The spring mechanism of a 12 kV switch needs a front plate, 44 mm ahead of its rear plate, to carry shafts and half of the latch's 660 N. With x right and z up from the main shaft (mm), it holds 24 bushes at (0,0), (-85,0) and (-41,-267), a 20 bush (0,-115), 10 journal (42.3,-79.5), 12 stop pin (61.8,20.2), sliding 12 pin (66.2,-238.3) and 5 spring anchor (-73.1,-165.2); M8 bolts pass at (-16,127), (-119,-100), (-119,-323) and (54,-335), M6 screws enter at (-41,-190), (-41,-85), (-116,-355), (-116,133), (34,-355) and (34,133), M4 screws at (-10,64) and (10,64), and a coil hangs behind on M4 screws at (-63,-150) and (-81,-150), its 16x20 plug at (-99,-150). A 5 pin circling the trip shaft at radius 52 must stop at -105° and -75°; 600 yearly, damp rooms.

Everything here depends on centre distances, so a single flat plate carries these bearings and stops. It is laser cut from 5 mm S235, and the seats for bushes, half shaft and stop pin are then reamed, because a laser-cut edge is too rough for a journal or a press fit.

The outline is a plain rectangle, 220 x 518 mm with 8 mm corners, which leaves at least 11 mm of metal outside every hole. The half shaft's journal takes 330 N on 10 x 5 mm, or 6.6 N/mm², so 5 mm is thick enough. It also gives the M6 screws five turns of thread, which saves nuts in the narrow bay behind.

A curved slot, 6 mm wide and 29° long between its end centres, stops the trip shaft. Its 5 mm pin gains about half a degree at each end, which makes up the 30°. An 18 x 22 mm window lets the coil's plug through with 1 mm all round. Zinc plating protects the plate in damp rooms.

CAD program (CadQuery, mm):

```python
"""Front plate, seen from the front: the main shaft is at (-209, 1145), y is the brief's z, and the back face lies on z = 0."""

import math
import cadquery as cq


def polar(radius, angle):
    return cq.Vector(radius * math.cos(math.radians(angle)), radius * math.sin(math.radians(angle)))


def beside(radius, angle, offset):
    """The point at that radius which lies so far to the left of the ray."""
    return polar(radius, angle + math.degrees(math.asin(offset / radius)))


def grid(xs, ys, centre=(0, 0)):
    return [cq.Vector(centre) + cq.Vector(x, y) for x in xs for y in ys]


def pair(apart):
    return -apart / 2, apart / 2


PLATE = 5
CLOSING, MAIN, TRIP, EARTHING = cq.Vector(-294, 1145), cq.Vector(-209, 1145), cq.Vector(-209, 1030), cq.Vector(-250, 878)
FRONT_JOURNAL = 20
SMALL_JOURNAL = 16
PLATE_X, PILLARS = (-345, -125), grid((-325, -175), (790, 1278))
PLATE_Y = (775, 1293)
LONG_BOLTS = [cq.Vector(-225, 1272), cq.Vector(-328, 1045), cq.Vector(-328, 822), cq.Vector(-155, 810)]
MAIN_LIMIT = 53
STOP_D = 16
STOP_END = 12
RETURN_SPRING = (0.9, 8, 32, 44, 64)
HALF_JOURNAL = 10
LATCH_R = 89.5
LATCH_ANGLE = -62
RIM_END = -42
HALF = MAIN + polar(LATCH_R + 0.5, LATCH_ANGLE)
OVERTRAVEL_STOP = MAIN + beside(65, RIM_END + MAIN_LIMIT, STOP_D / 2)
ANCHOR_D = 5
ANCHOR_NECK = 3.5
TRIP_SWING = 30
COIL_ARM = -105
COIL_ARM_L = 52
HOOK_SPAN = RETURN_SPRING[4] - RETURN_SPRING[0] - ANCHOR_NECK
TRIP_HOOK = TRIP + polar(COIL_ARM_L, COIL_ARM)
TRIP_ANCHOR = TRIP_HOOK - cq.Vector(HOOK_SPAN, 0)
COIL = cq.Vector(-250, 995)
COIL_SCREW_X = (-22, -40)
COIL_PLUG_X = -58
DISC_R = 40
BAR_GUIDES = grid((EARTHING.x,), (955, 1060))
AUXILIARY = MAIN + cq.Vector(0, DISC_R + 12)
AUXILIARY_SCREWS = grid(pair(20), (12,), AUXILIARY)
DOOR_PIN_R = 111
DOOR_PIN_ANGLE = 15
DOOR_PIN_D = 12
DOOR_PIN = EARTHING + polar(DOOR_PIN_R, DOOR_PIN_ANGLE)


def arc_slot(centre, radius, start, swing, width):
    """A round-ended slot along an arc, as deep as the plate."""
    end, middle, r = start + swing, start + swing / 2, width / 2
    first = centre + polar(radius + r, start)
    return (
        cq.Workplane("XY")
        .moveTo(first.x, first.y)
        .threePointArc(centre + polar(radius + r, middle), centre + polar(radius + r, end))
        .threePointArc(centre + polar(radius, end) + polar(r, end + 90), centre + polar(radius - r, end))
        .threePointArc(centre + polar(radius - r, middle), centre + polar(radius - r, start))
        .threePointArc(centre + polar(radius, start) + polar(r, start - 90), first)
        .close()
        .extrude(PLATE)
    )


# its ends stop the trip shaft
trip_slot = arc_slot(TRIP, COIL_ARM_L, COIL_ARM + 0.5, TRIP_SWING - 1, ANCHOR_D + 1)

coil_plug = (
    cq.Workplane("XY", origin=(COIL.x + COIL_PLUG_X, COIL.y, 0))
    .rect(18, 22)
    .extrude(PLATE)
    .edges("|Z")
    .fillet(2)
)

plate = (
    cq.Workplane("XY")
    .moveTo(sum(PLATE_X) / 2, sum(PLATE_Y) / 2)
    .rect(PLATE_X[1] - PLATE_X[0], PLATE_Y[1] - PLATE_Y[0])
    .extrude(PLATE)
    .edges("|Z")
    .fillet(8)
)

holes = (
    (FRONT_JOURNAL + 4, [CLOSING, MAIN, EARTHING]),
    (SMALL_JOURNAL + 4, [TRIP]),
    (HALF_JOURNAL, [HALF]),
    (STOP_END, [OVERTRAVEL_STOP]),
    (9, LONG_BOLTS),
    (DOOR_PIN_D + 0.3, [DOOR_PIN]),
    (6, BAR_GUIDES + PILLARS),
    (ANCHOR_D, [TRIP_ANCHOR]),
    (4, AUXILIARY_SCREWS),
    (4.5, grid(COIL_SCREW_X, (0,), COIL)),
)
for diameter, centres in holes:
    plate = plate.cut(cq.Workplane("XY").pushPoints(centres).circle(diameter / 2).extrude(PLATE))

result = plate.cut(trip_slot).cut(coil_plug)
```
